A laser scanner under a drone looks down through two glass panes. This plate holds them from below against ring seals in the scanner's cover, and the scanner also stands on it when set down. Datum in mm: x forward, y from the middle.

- Scanner pane: 74 across, 3 thick, at x = 105. Keep 64 clear for the beam.
- Camera pane: 24 across, 3 thick, at x = 36. Keep 16 clear.
- Upper pane faces flush with the plate's top, which lies 8 above the ground.
- Two rubber feet, 10 across and 3 high, bonded under it at x = 105, y = ±40.5.
- Six M3 countersunk screws from below: x = 134 and 76 at y = ±29; x = 21 at y = ±18.
- Recess in the cover: radius 46.2 round x = 105, with a tail 51 wide back to x = 13.5. Its corners are rounded: 13.4 where the tail meets the round, 10.6 at the tail's end.
- Spray and grit; 4.2 kg scanner.
- 100 a year.

Seals need an even squeeze, so the plate must stay flat between its screws. I mill it from 6061 and anodise it. The feet take 3 of the 8 mm, which leaves 5 for the plate.

Each pane drops from above into a seat 3 deep and 0.2 wider than the glass. It rests on a ledge 2 thick that reaches about 3 in under its edge. The openings are then 68 and 18 across, clear of beam and camera. Screwing the plate up presses both panes on their seals at once, with no glue to hold the glass.

The outline is a keyhole: a disc of radius 46 and a tail 50 wide. Round the large opening this leaves a rim of 12, just enough for the 10 mm feet and the four screws there. The screw heads are sunk, so that only the feet touch the ground.

CAD program (OpenSCAD, mm):

```openscad
// Window plate. z = 0 is its underside, 3 above the ground.

$fn = 180;

CLEAR_3 = 3.4;
SINK_D = 6.72;
WINDOW_X = 105;
POD_CAMERA_X = 36;
KEYHOLE_R = 46;
KEYHOLE_TAIL = [14, 25];
WINDOW_PLATE_T = 5;
MAIN_PANE = 74;
CAMERA_PANE = 24;
PANE_T = 3;
PANE_LEDGE = 3;
WINDOW_SCREWS = [[134, 29], [134, -29], [76, 29], [76, -29], [21, 18], [21, -18]];

TAIL_CORNER_R = 10;
NECK_R = 14;
eps = 0.01;

// The outline round the scanner's and the camera's windows.
module keyhole() {
    x = KEYHOLE_TAIL[0];
    half = KEYHOLE_TAIL[1];

    offset(r = -NECK_R) offset(delta = NECK_R)
        union() {
            translate([WINDOW_X, 0]) circle(r = KEYHOLE_R);
            hull() {
                for (side = [-1, 1])
                    translate([x + TAIL_CORNER_R, side * (half - TAIL_CORNER_R)])
                        circle(r = TAIL_CORNER_R);
                translate([WINDOW_X - 1, -half]) square([1, 2 * half]);
            }
        }
}

// A through window with a ledge that carries a pane of diameter d.
module pane_opening(d) {
    translate([0, 0, -eps])
        cylinder(r = d / 2 - PANE_LEDGE, h = WINDOW_PLATE_T + 2 * eps);
    translate([0, 0, WINDOW_PLATE_T - PANE_T])
        cylinder(r = d / 2 + 0.1, h = PANE_T + eps);
}

// A clearance hole, countersunk from the underside.
module sink_hole(d) {
    translate([0, 0, -0.2])
        cylinder(d = d, h = WINDOW_PLATE_T + 0.4);
    translate([0, 0, -eps])
        cylinder(r1 = SINK_D / 2 + eps, r2 = d / 2, h = (SINK_D - d) / 2 + eps);
}

module window_plate() {
    difference() {
        linear_extrude(height = WINDOW_PLATE_T) keyhole();

        translate([WINDOW_X, 0, 0]) pane_opening(MAIN_PANE);
        translate([POD_CAMERA_X, 0, 0]) pane_opening(CAMERA_PANE);

        for (p = WINDOW_SCREWS)
            translate([p[0], p[1], 0]) sink_hole(CLEAR_3);
    }
}

window_plate();
```
